- In a powered leg joint, the output lever is on one side of the motor and the sensor board on the other. This part brings the lever's angle to the board through the hollow motor shaft.
- Datum: the seat face on the lever, on the joint's axis; positive toward the board.
- Lever: a hole of 4.03 mm runs from the seat at least 12 mm back. The part turns with the lever and must not stand out behind it.
- Motor shaft: bore 5.5 mm, from 3 to 62 mm. It spins at up to 3,520 rpm and must never touch the part.
- Sensor magnet: a disc 4 mm across and 2 mm thick, magnetised across its diameter. Its outer face belongs at 64 mm, centred on the axis; the board is at 66 mm.
- A ring magnet spins round the far end.
- Load: only its own weight and the magnet's.
- Quantity: 120 a year.

Nothing loads this part, so straightness and clearance decide it. I use drawn 6061 rod of 5 mm: straight as bought, and non-magnetic beside two magnets. It leaves 0.25 mm all round in the 5.5 mm shaft bore.

One end is turned to a 4 mm spigot, 10 mm long, and bonded into the lever. The spigot ends 2 mm short of the shallowest hole. Its shoulder seats on the lever and sets both height and squareness. Even if the shoulder failed to square it, 0.03 mm of play over 10 mm would move the rod by about 0.2 mm at the shaft's far end, still inside the gap.

The rod reaches 63 mm. A cup 4.1 mm wide and 1 mm deep in its tip centres the magnet and leaves half its thickness proud, which puts the face at 64 mm.

CAD program (build123d, mm):

```python
"""Encoder rod. z runs toward the board; the lever's seat face, the brief's datum, is at z = 2."""

import math
from build123d import *

ROD_D, ROD_SPIGOT, ROD_Z, ROD_CUP = 5, 4, (-8, 2, 65), (4.1, 1)  # end, shoulder and tip; the cup for its magnet
CUT, BASE = Mode.SUBTRACT, (Align.CENTER, Align.CENTER, Align.MIN)


def disc(d, z0, z1, at=((0, 0),), mode=Mode.ADD, on=Plane.XY):
    with Locations(*[on.location * Pos(x, y, z0) for x, y in at]):
        Cylinder(d / 2, z1 - z0, align=BASE, mode=mode)


def bore(d, z0, z1, at=((0, 0),), on=Plane.XY):
    disc(d, z0, z1, at, CUT, on)


def outline(points):
    """The face inside corners (x, y) or (x, y, radius)."""
    edges, ends = [], []
    for k, p in enumerate(points):
        here = Vector(*p[:2])
        back, ahead = ((Vector(*q[:2]) - here).normalized() for q in (points[k - 1], points[(k + 1) % len(points)]))
        r, half = p[2] if len(p) > 2 else 0, math.radians(back.get_angle(ahead)) / 2
        ends.append((here + back * (r / math.tan(half)), here + ahead * (r / math.tan(half))))
        if r:
            edges.append(Edge.make_three_point_arc(ends[-1][0], here + (back + ahead).normalized() * (r / math.sin(half) - r), ends[-1][1]))
    edges += [Edge.make_line(a[1], b[0]) for a, b in zip(ends, ends[1:] + ends[:1]) if (a[1] - b[0]).length > 1e-6]
    face = Face(Wire(edges))
    return face if face.normal_at().Z > 0 else -face


def turned(points, mode=Mode.ADD):
    """Corners (r, z) revolved about z."""
    revolve(Plane.XZ * outline(points), Axis.Z, mode=mode)


r, spigot, (end, shoulder, tip) = ROD_D / 2, ROD_SPIGOT / 2, ROD_Z
with BuildPart() as p:
    turned([(0, end), (spigot - 0.4, end), (spigot, end + 0.4), (spigot, shoulder), (r, shoulder), (r, tip), (0, tip)])
    bore(ROD_CUP[0], tip - ROD_CUP[1], tip)

result = p.part
```
